This arm carries one driven wheel of an indoor delivery robot and presses it to the floor. 4,000 are needed a year, the same for left and right.

From the wheel's axle, in side view:
- Pivot: 105 mm ahead, 41.5 mm below. A fixed 12 mm shaft, with two flanged plain bushes (14 mm outside, flange 20 x 1 mm). Between the faces beside them there is 30.4 mm.
- Axle: 16 mm, fixed, with a flat 7 mm below its centre, 30 mm long. Wheel and axle must come out downward.
- Spring: 26 mm outside, 50 mm behind, its lower end 7.5 mm above axle height; 92 N, rising to about 150 N. It needs a bolted centring guide.
- Rubber stop with M4 stud: 82 mm behind, at the same height.
- Swing: 8 degrees each way.
- Worst load: 650 N up at the tyre, 47 mm to the side of the arm.

Pivot bore and axle seat must be parallel, or the wheel runs askew. I mill both, with the whole profile, in one set-up from 6061-T6.

The arm is 28 mm wide, which with two 1 mm flanges leaves 0.4 mm of end play. The eye is 20 mm across and bored 14 H7, with a 3 mm wall.

The axle seat is a slot open at the bottom. The underside lies 6.5 mm below the axle's centre, so the axle's flat stands 0.5 mm proud and a cap can clamp it. Two M6 threads, 29 mm apart, hold that cap. Over the seat the arm is 17.5 mm high, leaving 9.5 mm of metal.

At full travel, spring and stop bend this section with about 27 N m: 27,000/(28 x 9.5²/6) = 64 MPa. The tail behind it is 14 mm deep. It has a 6.6 mm hole for the spring guide's screw and an M4 thread for the stop.

The part in build123d (millimetres):

```python
"""Suspension arm."""

import math
from build123d import *

CLEAR = {3: 3.4, 3.5: 4, 4: 4.5, 5: 5.5, 6: 6.6, 8: 9}  # ISO 273 medium
PITCH = {3: 0.5, 4: 0.7, 5: 0.8, 6: 1, 8: 1.25}  # ISO 261 coarse
CHAMFER = 0.5
WHEEL_D = 165
AXLE_Z = WHEEL_D / 2
AXLE_D = 16
ARM_W = 28
ARM_EYE_R = 10
ARM_SLOPE = 33
ARM_KNEE = 31
ARM_L, PIVOT_Z = 105, 41  # the pivot lies low and far ahead, so that thrust changes a wheel's load by only 0.4 of itself
ARM_UNDER = -6.5
ARM_BACK = 17.5
ARM_TAIL = 7.5
ARM_END = 91
AXLE_CAP_PITCH = 29
PIVOT_D = 12
ARM_BORE = PIVOT_D + 2
SPRING_Y = 50
ARM_BUFFER_Y = 82
SIDES = (-1, 1)
UP = (0, 0, 1)
FRONT = (0, -1, 0)
BACK = (0, 1, 0)
UNDER_TOP = (Align.CENTER, Align.CENTER, Align.MAX)


def at(x, y, z, way=UP):
    """A place whose z axis points the given way."""
    return Plane((x, y, z), (0, 1, 0) if way[0] else (1, 0, 0), way).location


def drill(places, d, depth):
    """Holes that go in against each place's z."""
    with Locations(*places):
        Cylinder(d / 2, depth, align=UNDER_TOP, mode=Mode.SUBTRACT)


def tap_blind(places, d, depth):
    """Blind threads, drilled three pitches deeper."""
    drill(places, d, depth)
    drill(places, d - PITCH[d], depth + 3 * PITCH[d])


ARM_EYE = Vector(-ARM_L, PIVOT_Z - AXLE_Z)


def arm_outline():
    """Side view of a suspension arm: the axle at the origin, the pivot down toward -x."""
    seat, hump = AXLE_D / 2 + 0.05, AXLE_CAP_PITCH / 2 + 7
    over, tip, under = (ARM_EYE + Vector(ARM_EYE_R, 0).rotate(Axis.Z, ARM_SLOPE + turn) for turn in (90, 180, 270))
    with BuildSketch() as outline:
        with BuildLine():
            FilletPolyline(over, (-ARM_KNEE, ARM_BACK), (hump, ARM_BACK), (hump + 12, ARM_TAIL), (ARM_END, ARM_TAIL), radius=8)
            Polyline((ARM_END, ARM_TAIL), (ARM_END, ARM_UNDER), (seat, ARM_UNDER), (seat, -0.05))
            ThreePointArc((seat, -0.05), (0, AXLE_D / 2), (-seat, -0.05))
            Line((-seat, -0.05), (-seat, ARM_UNDER))
            FilletPolyline((-seat, ARM_UNDER), (-ARM_KNEE - 1, ARM_UNDER), under, radius=8)
            ThreePointArc(under, tip, over)
        make_face()
        fillet([v for v in outline.vertices() if abs(v.X - ARM_END) < 0.01 or abs(v.Y - ARM_UNDER) < 0.01 and abs(v.X) < hump], 1)
    return outline.sketch


with BuildPart() as arm:
    extrude(arm_outline(), amount=ARM_W / 2, both=True)
    drill([ARM_EYE + (0, 0, ARM_W / 2)], ARM_BORE, ARM_W)  # 14 H7 for a bush from each side
    chamfer([rim for rim in arm.edges().filter_by(GeomType.CIRCLE) if math.isclose(rim.radius, ARM_BORE / 2)], CHAMFER)
    tap_blind([at(k * AXLE_CAP_PITCH / 2, ARM_UNDER, 0, FRONT) for k in SIDES], 6, 15)
    drill([at(SPRING_Y, ARM_TAIL, 0, BACK)], CLEAR[6], ARM_TAIL - ARM_UNDER)
    drill([at(ARM_BUFFER_Y, ARM_TAIL, 0, BACK)], 4, ARM_TAIL - ARM_UNDER)

result = arm.part
```
